- First gear of a robot's main drive; it sits on the motor's shaft.
- Datum: the motor's flange face.
- Shaft: 19 mm, ending 35 mm out, with a 6 mm key.
- Mating wheel: module 1.5, 51 teeth, 57 mm from the shaft's axis. Its teeth lie from 20 to 34 mm out.
- Chamber: 46 mm across and 36.5 mm deep.
- Torque: 10.7 N m at peak, in both directions, at up to 3,000 rpm.
- Runs in grease; it must not creep along the shaft.
- 240 a year.

The centre distance fixes the teeth: 2 × 57 / 1.5 − 51 = 25. The tip circle is then 40.5 mm, which clears the chamber by 2.7 mm all round.

The teeth are 16 mm wide and overlap the wheel by 1 mm at each end, so small errors along the shaft cost no contact. At peak they carry 10.7 / 0.01875 = 570 N, about 80 MPa at the tooth root. Wear decides the steel: 16MnCr5, hobbed and case-hardened, with the bore ground last.

The key takes the torque. Behind the teeth a hub, 32 mm across and 12 mm long, holds an M5 set screw opposite the keyway, which stops creep. The hub is left soft so that its thread doesn't turn brittle. 4.2 mm of metal remains between the keyway's corners and the tooth root.

The model, in CadQuery:

```python
"""Pinion. z runs out along the motor's shaft, and the motor's flange face lies at z = -64."""

import math
import cadquery as cq

lead = 0.5  # lead-in chamfer
module, teeth, backlash = 1.5, 25, 0.1
pinion_w, hub, hub_l, pinion_z = 16, 32, 12, -57
shaft, key = 19, 6
bore = shaft + 0.02
set_screw = 5


def polar(r, degrees):
    return r * math.cos(math.radians(degrees)), r * math.sin(math.radians(degrees))


def gear_outline(workplane, teeth):
    m, pressure = module, math.radians(20)
    r = m * teeth / 2
    base_r, root, tip = r * math.cos(pressure), r - 1.25 * m, r + m

    def half_angle(radius):
        a = math.acos(min(base_r / radius, 1))
        return math.degrees((math.pi * m / 2 - backlash) / (2 * r) + math.tan(pressure) - pressure - math.tan(a) + a)

    low = root + 0.3 * m
    flank = [(low + (tip - low) * k / 2, half_angle(low + (tip - low) * k / 2)) for k in range(3)]
    foot = half_angle(low) + math.degrees(0.25 * m / root)
    outline = workplane.moveTo(*polar(root, -foot))
    for k in range(teeth):
        a = 360 * k / teeth
        rising = [polar(s, a - b) for s, b in flank]
        falling = [polar(s, a + b) for s, b in flank[::-1]]
        if k:
            outline = outline.lineTo(*polar(root, a - foot))
        outline = (
            outline.lineTo(*rising[0])
            .threePointArc(rising[1], rising[2])
            .lineTo(*falling[0])
            .threePointArc(falling[1], falling[2])
            .lineTo(*polar(root, a + foot))
        )
    return outline.close()


hub_body = (
    cq.Workplane("XY", origin=(0, 0, pinion_z))
    .circle(hub / 2)
    .extrude(hub_l)
    .faces("<Z")
    .edges()
    .chamfer(lead)
)

gear = (
    gear_outline(cq.Workplane("XY", origin=(0, 0, pinion_z + hub_l)), teeth)
    .extrude(pinion_w)
    .union(hub_body)
    .faces("<Z")
    .workplane()
    .hole(bore)
    .edges("%CIRCLE")
    .filter(lambda e: abs(e.radius() - bore / 2) < 1e-4)
    .chamfer(lead)
)

# DIN 6885: width, and how far its floor lies from the axis
key_floor = shaft / 2 + 2.8
keyway = (
    cq.Workplane("XY", origin=(0, 0, pinion_z))
    .center(key_floor / 2, 0)
    .rect(key_floor, key)
    .extrude(hub_l + pinion_w)
)

screw_hole = (
    cq.Workplane("YZ", origin=(-hub / 2, 0, pinion_z + hub_l / 2))
    .circle(set_screw / 2)
    .extrude((hub - shaft) / 2 + 0.5)
)

result = gear.cut(keyway).cut(screw_hole)
```
